On each side of a drone's landing gear a rail joins the front and rear legs, and a crossbar to the other side meets it at mid-length. The leg axes are 140 mm apart; the datum is the front one. Clamping tees with 16 mm bores hold the rail: one on each leg gives it room from 8.5 mm off the leg's axis, and one sits at 70 mm for the crossbar. Each tee has 3 mm locating pips on opposite sides. Those at 28 and 112 mm point 12 degrees off horizontal, square to the leaning legs; those at 70 mm point vertically. A hard landing pulls the middle sideways with up to 140 N. The rail meets spray and mud. 300 a year.

The tees do the joining, so the rail can be plain tube: 16 x 1.5 mm in 6061, sawn to 123 mm and anodised. That just fills the space between the two leg tees' inner limits.

The sideways pull gives at most 140 N x 0.14 m / 4 = 4.9 N m at the middle. The tube's section modulus is 227 mm³, so the stress is about 22 MPa. The middle hole runs vertically, near the neutral axis of that bending, and costs little strength.

Three 3.3 mm holes go through both walls for the 3 mm pips, 19.5 mm from each end and at mid-length. The end holes are parallel, and the middle one is turned 78 degrees from them. This angle keeps the crossbar level while the legs lean, so the holes are drilled in one clamping.

CAD program (CadQuery, mm):

```python
"""Rail. z = 0 at its end, 8.5 mm behind the front leg's axis; on the drone's other side the same rail is turned end for end."""

import math
import cadquery as cq

LEAN, LEG_Y, LEG_D, GEAR_WALL = 12, 70, 16, 1.5
TEE_BUTT = 8.5
PIP_HOLE = 3.3
PIP_AT = 28
X = (1, 0, 0)
Z = (0, 0, 1)


def sin(degrees):
    return math.sin(math.radians(degrees))


def cos(degrees):
    return math.cos(math.radians(degrees))


def tube(d, wall, length, cross=()):
    """A length of tube along z; cross: (z, direction, diameter) of holes through both walls."""
    piece = cq.Workplane("XY").circle(d / 2).circle(d / 2 - wall).extrude(length)
    for z, way, size in cross:
        plane = cq.Plane(origin=(0, 0, z), xDir=Z, normal=way)
        piece = piece.cut(cq.Workplane(plane).circle(size / 2).extrude(d, both=True))
    return piece


END_PIP = PIP_AT - TEE_BUTT
RAIL_HALF = LEG_Y - TEE_BUTT
RAIL = (LEG_D, GEAR_WALL, 2 * RAIL_HALF, [(END_PIP, X, PIP_HOLE), (RAIL_HALF, (sin(LEAN), -cos(LEAN), 0), PIP_HOLE), (2 * RAIL_HALF - END_PIP, X, PIP_HOLE)])

result = tube(*RAIL)
```
